- Carries a small camera and a lamp on top of a robot's hand, so that the operator sees what the jaws do.
- Datum: a point on the hand's flat top; x forward, y left, z up.
- M3 threads in the top at (-8, -11), (-8, 11), (50, -15) and (50, 15). The leads come up through a 9 mm hole at (18, 13).
- A 1 mm soft gasket lies underneath.
- The jaws grip at x = 382, about 55 mm below the top. They roll without end about a lengthwise axis at that depth, together with their palm, which is 126 mm wide and 32 mm thick and lies from x = 217 to 282. Links about 19 mm wide join the palm to the jaws, above and below, out to 21 mm from the axis; with the jaws 16 mm apart they run straight ahead, 30 mm to each side of it.
- Camera: round, 22 mm across, 72 mm long. Lamp: round, 18 mm across, 39 mm long. The front 6 mm of each is a wider head, 25 mm on the camera and 21 mm on the lamp, so they go in from the front. Both are sealed, and their leads are soldered in place.
- Rain, hosing and knocks. Weight here costs lifting power.
- 30 a year; squads may ask for another camera.

This is a hollow shape with slanted bores, light, made 30 times and likely to change. Sintered PA12 needs no tool and is tough enough for knocks.

The camera sits 40 mm above the base and the lamp 16 mm, both in the front wall and tilted 12 degrees down. From the camera's lens the jaws lie 18 degrees down, so the grip shows 6 degrees below the middle of the picture, with some view beyond it. That holds only while the jaws are rolled less than about 45 degrees from flat. There, with the jaws 16 mm apart, a link's inner edge, 21 mm aside and 21 mm out, comes to stand 30 mm above the roll axis at x = 292, just where the line of sight passes, and beyond that the link hides the grip. From about 60 degrees the palm hides it too: on edge it reaches 63 mm above the roll axis, where the line of sight passes at 40 to 54 mm. The operator must then roll the jaws back, or watch with the camera on the robot's mast. The bores are 0.3 mm larger than the barrels, which are glued in; the front wall is about 6 mm thick to hold them, and a sleeve lengthens the camera's seat, as the last paragraph shows. The side walls are 3 mm.

A low flange takes the two rear screws. The front pair would be out of reach inside, so two posts run up to the roof, and their screws drop down 6.2 mm shafts to a 3 mm floor. An 11 x 21 mm opening in the right wall lets an iron reach the leads, with five screw bosses round it for a lid.

The camera's bore runs on through a sleeve, 2.5 mm thick, that stands 18 mm forward from the wall, because the wall alone is too short a seat for knocks. The posts stand 20.5 mm apart and keep the 22 mm barrel from going far in, so without the sleeve about 61 mm of it would jut out of a 6 mm seat. A sideways knock of 100 N on its head would give 100 x 64 = 6400 N mm, and at the seat's edges 6 x 6400 / (22 x 6 x 6) = 48 N/mm², about all that sintered PA12 bears. With the sleeve the seat is 24 mm long and 43 mm juts out: the same knock gives 100 x 55 = 5500 N mm, and 6 x 5500 / (22 x 24 x 24) = about 3 N/mm². The sleeve's root, with a section modulus of 1100 mm³, bears at most 100 x 61 / 1100 = about 6 N/mm². The sleeve adds about 3 g. It passes the lamp's barrel with 0.8 mm to spare and ends 6 mm behind the lamp's head, so a thicker camera would need the two set further apart.

The part in build123d (millimetres):

```python
"""Camera hood. z = 0 is its underside, which the squeezed gasket holds 0.8 mm above the hand's top."""

import math
from functools import cache
from build123d import *

CLEAR = {2.5: 2.9, 3: 3.4, 4: 4.5, 5: 5.5, 6: 6.6, 8: 9}
COUNTERBORE = {3: 6.2, 4: 7.5, 5: 9, 6: 10.5, 8: 13.5}
HOOD_SCREWS = [(-8, -11), (-8, 11)]
HOOD_FRONT = 72
HOOD_TILT = 12
HOOD_POSTS = [(50, -15), (50, 15)]
HOOD_EYES = [(40, 22), (16, 18)]  # camera and lamp: height, diameter
HOOD_SLEEVE = (2.5, 18.5)  # round the camera: thickness, and where it ends along the camera's axis
HOOD_HALF = 21
HOOD_LID_SCREWS = [(32, 53), (67, 50), (63, 29), (58, 9), (29, 22)]
X, Y, Z = Vector(1, 0, 0), Vector(0, 1, 0), Vector(0, 0, 1)


def face_of(arcs):
    """A sketch through (start, middle or None, end) arcs, which straight lines join."""
    edges = []
    for (a, mid, b), (following, _, _) in zip(arcs, arcs[1:] + arcs[:1]):
        if mid is not None:
            edges.append(Edge.make_three_point_arc(a, mid, b))
        if (following - b).length > 1e-6:
            edges.append(Edge.make_line(b, following))
    face = Face(Wire(edges))
    return Sketch([face if face.normal_at().Z > 0 else -face])


def outline(points, radius=0):
    """A polygon with round corners; a third number on a point is its own radius."""
    arcs = []
    for before, here, after in zip(points[-1:] + points[:-1], points, points[1:] + points[:1]):
        p, r = Vector(*here[:2]), here[2] if len(here) > 2 else radius
        u, v = (Vector(*before[:2]) - p).normalized(), (Vector(*after[:2]) - p).normalized()
        half = math.radians(u.get_angle(v)) / 2
        leg = r / math.tan(half)
        arcs.append((p + u * leg, p + (u + v).normalized() * (r / math.sin(half) - r) if r else None, p + v * leg))
    return face_of(arcs)


def rect(u0, u1, v0, v1, radius=0):
    return outline([(u0, v0), (u1, v0), (u1, v1), (u0, v1)], radius)


def disc(d, at=(0, 0)):
    return Sketch([Face(Wire.make_circle(d / 2, Plane((*at, 0))))])


def spot(way, level, point):
    """A point of a face square to that axis: (y, z) across x, (x, z) across y, (x, y) across z."""
    u, v = point
    return Vector(level, u, v) if way.X else Vector(u, level, v) if way.Y else Vector(u, v, level)


def facing(at, way):
    """A place at that point whose z looks along way."""
    way = Vector(way)
    return Plane(at, x_dir=X if abs(way.X) < 1e-9 else Y if abs(way.Y) < 1e-9 else Z, z_dir=way).location


def pad(sketch, way, start, end, mode=Mode.ADD):
    plane = Plane.YZ.offset(start) if way.X else Plane.XZ.offset(-start) if way.Y else Plane.XY.offset(start)
    faces = [plane * f for s in (sketch if isinstance(sketch, list) else [sketch]) for f in s.faces()]
    extrude(faces, amount=end - start, dir=way, mode=mode)


def pocket(sketch, way, start, end):
    pad(sketch, way, start, end, Mode.SUBTRACT)


def drill(way, level, points, d, depth, lead=0):
    """Holes from the face that looks along way, with a lead-in chamfer if asked for."""
    with Locations(*[facing(spot(way, level, p), way) for p in points]):
        Cylinder(d / 2, depth, align=(Align.CENTER, Align.CENTER, Align.MAX), mode=Mode.SUBTRACT)
        if lead:
            Cone(d / 2, d / 2 + lead, lead, align=(Align.CENTER, Align.CENTER, Align.MAX), mode=Mode.SUBTRACT)


def counterbore(way, level, points, m, depth, sink):
    drill(way, level, points, CLEAR[m], depth)
    drill(way, level, points, COUNTERBORE[m], sink)


def hood_eye(z):
    """Where the gripper's camera or lamp looks out of its hood."""
    return Pos(HOOD_FRONT, 0, z) * Rot(0, 90 + HOOD_TILT, 0)


@cache
def make_camera_hood():
    with BuildPart() as hood:
        pad(outline([(4, 0), (HOOD_FRONT - 8, 0), (HOOD_FRONT + 4, 56, 4), (26, 60, 5), (22, 18, 3), (4, 16, 3)]), Y, -HOOD_HALF, HOOD_HALF)
        pad(rect(-14, 6, -HOOD_HALF, HOOD_HALF, 3), Z, 0, 3)
        pocket(outline([(7, 0), (HOOD_FRONT - 14, 0), (HOOD_FRONT - 3, 53), (29, 56), (25, 15), (7, 13)]), Y, -18, 18)
        (z, d), (thick, end) = HOOD_EYES[0], HOOD_SLEEVE
        with Locations(hood_eye(z) * Pos(0, 0, -3)):  # the sleeve is rooted in the front wall, and makes the camera's seat 24 mm long
            Cylinder(d / 2 + 0.15 + thick, end + 3, align=(Align.CENTER, Align.CENTER, Align.MIN))
        for z, d in HOOD_EYES:
            with Locations(hood_eye(z) * Pos(0, 0, -15)):
                Cylinder(d / 2 + 0.15, 35, align=(Align.CENTER, Align.CENTER, Align.MIN), mode=Mode.SUBTRACT)
        drill(Z, 3, HOOD_SCREWS, CLEAR[3], 3)
        pad([disc(9.5, p) for p in HOOD_POSTS], Z, 0, 56)
        pad([disc(6.5, p) for p in HOOD_LID_SCREWS], Y, 1 - HOOD_HALF, 9.5 - HOOD_HALF)
        counterbore(Z, 60, HOOD_POSTS, 3, 60, 57)
        pocket(rect(33, 44, 27, 48, 3), Y, -HOOD_HALF, 3 - HOOD_HALF)  # the way to the leads, under the lid
        drill(-Y, -HOOD_HALF, HOOD_LID_SCREWS, 2.3, 8.3)
    return hood.part


result = make_camera_hood()
```
